In each pole of a mains switch a moving bridge joins two fixed contacts and carries 16 A at no more than 10 A/mm2; two per switch make 2,000,000 a year, in damp air. It carries two contact rivets (shank 1.45 mm, head 3 mm) 3.1 mm to each side of its middle, and hangs in a plunger window 3.45 mm wide between two posts 1.5 mm thick, which must locate it lengthwise while it slides up and rocks, and through which it is fitted tilted. A coil spring of 2.7 mm bore presses on its middle with up to 2.1 N; the chamber is 10.6 mm long, and the plunger's body stands 2.4 mm from the bridge's centre line.

Flat brass strip, 0.8 mm thick, is pierced, half-sheared and blanked in one die, then tumbled and silver plated to suit the copper rivets.

The body is 3.2 mm wide, which leaves 0.12 mm a side in the window, and 9.2 mm long. Four ears widen it to 4.4 mm. They straddle the posts with 0.15 mm of play in all, so the bridge cannot slide out lengthwise but can still lift and rock until both contacts bear.

A peg 2 mm across is pushed up 0.4 mm from the strip to seat the spring, so no extra piece is needed. It costs section: counting half the thickness there, 1.2 x 0.8 + 2 x 0.4 = 1.76 mm2 remains, or 9.1 A/mm2. The rivet holes keep 0.85 mm of metal at each side.

The part in OpenSCAD (millimetres):

```openscad
// Bridge. Contact bridge: four ears straddle the posts of its window, and a half-sheared peg seats its spring

$fn = 96;

SMALL_R = 0.2;
BREAK_R = 0.15;
STRIP_T = 0.8;
TIP_Y = 3.1;
SHANK_D = 1.5;
BRIDGE_W = 3.2;
BRIDGE_L = 9.2;
BRIDGE_R = 1.4;
PEG_D = 2;
BRIDGE_PEG_H = 0.4;
EAR_SPAN = 4.4;
EAR_L = 1.2;
EAR_PLAY = 0.15;
FRAME_T = 1.5;

side = BRIDGE_W / 2;
notch = (FRAME_T + EAR_PLAY) / 2;
eps = 0.01;

module rounded_rect(size, r) {
    offset(r = r) offset(delta = -r) square(size, center = true);
}

// Fills an inner corner at the origin that opens to +x and +y
module root(r) {
    difference() {
        translate([-eps, -eps]) square(r + eps);
        translate([r, r]) circle(r);
    }
}

module ears() {
    for (y = [-1, 1] * (notch + EAR_L / 2))
        translate([0, y]) rounded_rect([EAR_SPAN, EAR_L], SMALL_R);
}

module outline() {
    rounded_rect([BRIDGE_W, BRIDGE_L], BRIDGE_R);
    ears();

    // Ear roots: the outer corners, then those of the window
    for (i = [0, 1], j = [0, 1])
        mirror([i, 0]) mirror([0, j]) {
            translate([side, notch + EAR_L]) root(SMALL_R);
            translate([side, notch]) mirror([0, 1]) root(BREAK_R);
        }
}

module bridge() {
    // Shank holes and the half-sheared peg
    difference() {
        union() {
            linear_extrude(STRIP_T) outline();
            translate([0, 0, STRIP_T - eps])
                cylinder(d = PEG_D, h = BRIDGE_PEG_H + eps);
        }
        for (y = [-TIP_Y, TIP_Y])
            translate([0, y, -eps])
                cylinder(d = SHANK_D, h = STRIP_T + 2 * eps);
        translate([0, 0, -eps])
            cylinder(d = PEG_D, h = BRIDGE_PEG_H + eps);
    }
}

bridge();
```
